Inside a robot's wrist, a pair of mitre gears turns the tool drive through a right angle. This shaft carries the second gear and passes the drive on to a reducer. Positions run from the point where the gear axes cross, in mm.
- Mitre gear: bore 8, back face at 23, bonded on; an M4 set screw at 19 secures it. Pitch diameter 25.
- Ball bearings: 15 x 28 x 7 at 28 to 35, and 15 x 32 x 9 at 46 to 55.
- A spacer, bore 15.1, fills 55 to 60.
- Wave generator: 60 to 72, bore 14, key 5 x 5 x 10 centred at 65, drawn tight by an M5 x 12 end screw with a washer 5.3 x 18 x 1.5.
- The other gear's shaft ends 10 from the crossing point.
- Up to 2 N m at 5,000 rpm, in grease.

The gear's 8 mm bore sets the thinnest place. There 2 N m gives 2,000 / 100 = 20 MPa of torsion. The tooth force bends it harder: at the middle of the teeth, about 10.5 from either axis, it is 2,000 / 10.5 = 190 N, and 12.5 from the step at 23 that gives 190 x 12.5 / 50 = 48 MPa, reversed at every turn. Together they make about 60 MPa, which tempered 42CrMo4 takes with ease, even with a sharp corner at the step. It is turned from bar, then milled.

The thin end starts at 10, level with the other shaft's end, and stops at 23, where the step up to 15 gives the gear a firm back face. That face sets how deep the teeth mesh. A flat 0.5 deep and 5 long sits under the set screw, so the gear cannot turn if the bond fails, and the screw leaves no burr on the fit.

A collar 18 across, from 35 to 46, keeps the bearings apart. Spacer and wave generator stack against the one at 46. The shaft ends at 71.5, half a millimetre inside the generator, so the end screw clamps the stack. Journals are 15.01 for a light press; the keyed end is 13.98.

The model, in FreeCAD:

```python
"""Nose shaft."""

import math
import FreeCAD as App
import Part
from FreeCAD import Vector

UP = Vector(0, 0, 1)
TIGHT = 0.01  # a k5 journal in a bearing

# A DIN 6885 A parallel key on the +x side of a shaft
KEY_SHAFT = 14
KEY_WIDTH = 5
KEY_LENGTH = 10
KEY_SUNK = 3

END_THREAD = 5
END_PITCH = 0.8  # ISO 261
END_DEPTH = 12

NOSE_BEARINGS = (28, 46)
MITRE_BACK = 23
MITRE_SCREW = 19
MITRE_FLAT = 5
MITRE_FLAT_X = 3.5
NOSE_START = 10
NOSE_END = 71.5
EDGE = 0.3
J6_WAVE_KEY = 65


def spun(corners):
    """A solid of revolution about the z axis, from corners (radius, height)."""
    points = [Vector(r, 0, z) for r, z in corners]
    face = Part.Face(Part.makePolygon(points + points[:1]))
    return face.revolve(Vector(0, 0, 0), UP, 360)


def make_key(z):
    """A round-ended key that stands on its floor, centred on height z."""
    floor = KEY_SHAFT / 2 - KEY_SUNK
    r = KEY_WIDTH / 2
    half = KEY_LENGTH / 2
    low, high = z - half + r, z + half - r
    outline = Part.Wire([
        Part.LineSegment(Vector(floor, r, low), Vector(floor, r, high)).toShape(),
        Part.Arc(Vector(floor, r, high), Vector(floor, 0, z + half), Vector(floor, -r, high)).toShape(),
        Part.LineSegment(Vector(floor, -r, high), Vector(floor, -r, low)).toShape(),
        Part.Arc(Vector(floor, -r, low), Vector(floor, 0, z - half), Vector(floor, r, low)).toShape(),
    ])
    return Part.Face(outline).extrude(Vector(KEY_WIDTH, 0, 0))


def end_hole():
    """The tapped hole in the top end. The thread is plain, with its tap drill running on."""
    radius = END_THREAD / 2
    core = radius - END_PITCH / 2
    drill_depth = END_DEPTH + 3 * END_PITCH
    return spun([
        (0, NOSE_END),
        (radius, NOSE_END),
        (radius, NOSE_END - END_DEPTH),
        (core, NOSE_END - END_DEPTH),
        (core, NOSE_END - drill_depth),
        (0, NOSE_END - drill_depth - core * math.tan(math.radians(20))),
    ])


mitre_seat = 7.98 / 2
journal = (15 + TIGHT) / 2
collar = 18 / 2
wave_seat = 13.98 / 2

shaft = spun([
    (0, NOSE_START),
    (mitre_seat - EDGE, NOSE_START),
    (mitre_seat, NOSE_START + EDGE),
    (mitre_seat, MITRE_BACK),
    (journal - EDGE, MITRE_BACK),
    (journal, MITRE_BACK + EDGE),
    (journal, 35),
    (collar - EDGE, 35),
    (collar, 35 + EDGE),
    (collar, NOSE_BEARINGS[1] - EDGE),
    (collar - EDGE, NOSE_BEARINGS[1]),
    (journal, NOSE_BEARINGS[1]),
    (journal, 59.5),
    (wave_seat, 59.5),
    (wave_seat, NOSE_END - EDGE),
    (wave_seat - EDGE, NOSE_END),
    (0, NOSE_END),
])

shaft = shaft.cut(make_key(J6_WAVE_KEY))
flat = Part.makeBox(20, 10, MITRE_FLAT, Vector(MITRE_FLAT_X, -5, MITRE_SCREW - MITRE_FLAT / 2))
shaft = shaft.cut(flat)
shaft = shaft.cut(end_hole())

result = shaft
Part.show(result)
```
